From a plated hole of 0.46 mm in a board at least 2 thick, this contact carries 1 A, at under 35 milliohms, to a pad on the underside of a plug-in card; 2 million are used a year. Taking the hole's centre at the board's face as datum, the pad is touched 12.4 forward, 5.95 up and 0.2 to the right as seen from the front; the card is 1.0 thick, may sit 0.15 high or low, and enters through a slot 1.3 high, and the beam's room starts 14.2 forward and reaches 1.8 below the card's middle. A plastic plate 0.8 thick, its front face 3.2 forward and its lower edge 0.8 up, will hold the metal and push it into the board. The neighbour 0.8 to the side has its hole 0.8 further back, and both must be equally long; no solder is allowed.

The beam works in the plane of the strip, so the contact is stamped flat from 0.2 phosphor bronze, with no bend but a 0.2 sidestep to the pad. It is tin plated, with gold on the beam.

The beam tapers from 0.9 at the plastic to 0.4 near its tip, which spreads the stress. A centred card lifts it 0.385, for an estimated 0.8 N. Its end turns away to about 0.7 from the card's middle, outside the slot's half height of 0.65, so the card can't stub on it.

The trace is 0.4 wide. Between 1.2 and 2 up it steps 0.4 back, half the distance to the neighbour's hole. The neighbour steps as far the other way, so the lengths match. The step also locks the metal in the plastic for pressing in.

The tail is a needle-eye, 0.56 wide, whose two legs of 0.17 close in the 0.46 hole and need no solder.

The part in CadQuery (millimetres):

```python
"""Contact A1.

x runs from the mouth of the cage around the connector to the rear, and z = 0 is the board's face. The hole's centre, the brief's datum, is at x = 53.7, y = 0.
"""

import math

import cadquery as cq

T = 0.25  # sheet of the cage around the connector, not of the contact
PORT_H = 8.95
BAND, LENGTH = 7, 63.25
HEIGHT = 2 * (T + PORT_H) + BAND
MID = HEIGHT / 2
SIDES = (-1, 1)
TAIL = (1.9, 0.34, 0.56, 1.4, 0.08)  # for plated holes of 0.46
NOSE_X = 38.4
CARD_Z = 2.75
CARDS = [MID + s * (BAND / 2 + CARD_Z) for s in SIDES]  # heights of the two card slots' middles over the board
CONTACT_PITCH = 0.8
ROWS = [(z, s) for z in CARDS for s in SIDES]  # (slot, side of the card), from the lowest row up
BACK = LENGTH - T - 0.05
WAFER_X = 50.5
CONTACT_T, JOG = 0.2, CONTACT_PITCH / 4  # strip of CuSn4: the longest contact has 30 milliohms
TRACE_W = (0.4, 0.5, 0.6, 0.6)  # by row: the more of it lies in air slots, the wider, for 100 ohms to a pair
BRIDGE = 0.8
BEAM_Z, ROOT_W, TIP_W = 1.05, 0.9, 0.4  # the card of 1.0 lifts each tapered beam by 0.39, with 0.8 N
BEAM_TIP = [(43.5, BEAM_Z), (43, BEAM_Z), (41.3, 0.26), (39.8, 0.88)]  # (x, height over the slot's middle)
TAIL_X, TAIL_PITCH, STAGGER = 54.1, 2.2, 0.8
FOOT_Z, CORNER_CUT = (1.2, 2), 1  # the step to the tail, which locks it in the plastic; the bevel of a trace's corner


def section(plane, path, width, radius):
    """A band along a centre line, rounded at each corner."""
    points = [cq.Vector(*p) for p in path]
    band = cq.Workplane(plane)
    # up the left side, then back along the other
    for line in (points, points[::-1]):
        legs = [(b - a).normalized() for a, b in zip(line, line[1:])]
        normals = [cq.Vector(-leg.y, leg.x) for leg in legs]
        start = line[0] + normals[0] * (width / 2)
        end = line[-1] + normals[-1] * (width / 2)
        band = band.moveTo(start.x, start.y) if line is points else band.lineTo(start.x, start.y)
        for i, corner in enumerate(line[1:-1]):
            before, after = legs[i], legs[i + 1]
            turn = math.copysign(1, before.cross(after).z)
            inward = (after - before).normalized()
            centre = corner + inward * ((radius + width / 2) / math.cos(before.getAngle(after) / 2))
            r = radius + width / 2 - turn * width / 2
            p0 = centre - normals[i] * (turn * r)
            p1 = centre - inward * r
            p2 = centre - normals[i + 1] * (turn * r)
            band = band.lineTo(p0.x, p0.y).threePointArc((p1.x, p1.y), (p2.x, p2.y))
        band = band.lineTo(end.x, end.y)
    return band.close()


def needle(length, neck, width, swell, tip):
    """A needle-eye pin that hangs from the origin. Its neck parts into two bowed legs, so that nothing solid is as wide as the hole."""
    top, middle, bottom = [-neck / 4 - share * swell for share in (0, 0.5, 1)]
    bow = (width - neck) / 2
    eye = (
        cq.Sketch()
        .arc((0, top), (bow, middle), (0, bottom))
        .arc((0, bottom), (-bow, middle), (0, top))
        .assemble()
        .vertices()
        .fillet((width - neck) / 6)
    )
    pin = (
        cq.Workplane("XZ")
        .moveTo(-neck / 2, 0)
        .lineTo(neck / 2, 0)
        .lineTo(neck / 2, top)
        .threePointArc((width / 2, middle), (neck / 2, bottom))
        .lineTo(tip / 2, -length)
        .lineTo(-tip / 2, -length)
        .lineTo(-neck / 2, bottom)
        .threePointArc((-width / 2, middle), (-neck / 2, top))
        .close()
        .extrude(1, both=True)
    )
    return pin.cut(cq.Workplane("XZ").placeSketch(eye).extrude(2, both=True))


def route(kind, row):
    """A trace's centre line, from the board to its beam. Both kinds run side by side and step opposite ways at the foot, so a pair's legs are equally long."""
    (z, s), x = ROWS[row], TAIL_X + row * TAIL_PITCH
    tail, beam = x + SIDES[kind] * STAGGER / 2, z + s * BEAM_Z
    return [(tail, 0), (tail, FOOT_Z[0]), (x, FOOT_Z[1]), (x, beam - CORNER_CUT), (x - CORNER_CUT, beam), (WAFER_X, beam)]


def jog(side):
    """A contact's middle, seen from above. The beam steps aside to its pad: the card's two rows are offset by half a pitch."""
    return [(BACK, 0), (WAFER_X - 0.8, 0), (WAFER_X - 2, side * JOG), (NOSE_X, side * JOG)]  # INF-8074: seen from the mouth, the upper row lies to the left


def make_contact(kind, row):
    """Tail, trace and spring beam in one."""
    (z, s), path = ROWS[row], route(kind, row)
    beam, neck = z + s * BEAM_Z, BEAM_TIP[0][0]
    trace = section("XZ", path, TRACE_W[row], 0.3).extrude(1, both=True)
    taper = (
        cq.Workplane("XZ")
        .polyline([
            (neck, beam + TIP_W / 2),
            (neck, beam - TIP_W / 2),
            (WAFER_X, beam - ROOT_W / 2),
            (WAFER_X, beam + ROOT_W / 2),
        ])
        .close()
        .extrude(1, both=True)
    )
    # the root keeps its depth into the plastic
    root = cq.Workplane("XZ").moveTo(WAFER_X + BRIDGE / 2, beam).rect(BRIDGE, ROOT_W).extrude(1, both=True)
    tip = section("XZ", [(u, z + s * h) for u, h in BEAM_TIP], TIP_W, 0.4).extrude(1, both=True)
    pin = needle(*TAIL).translate((path[0][0], 0, path[0][1]))
    strip = section("XY", jog(s), CONTACT_T, 3 * CONTACT_T).extrude(HEIGHT, both=True)
    return trace.union(root).union(taper).union(tip).union(pin).intersect(strip)


result = make_contact(0, 0)
```
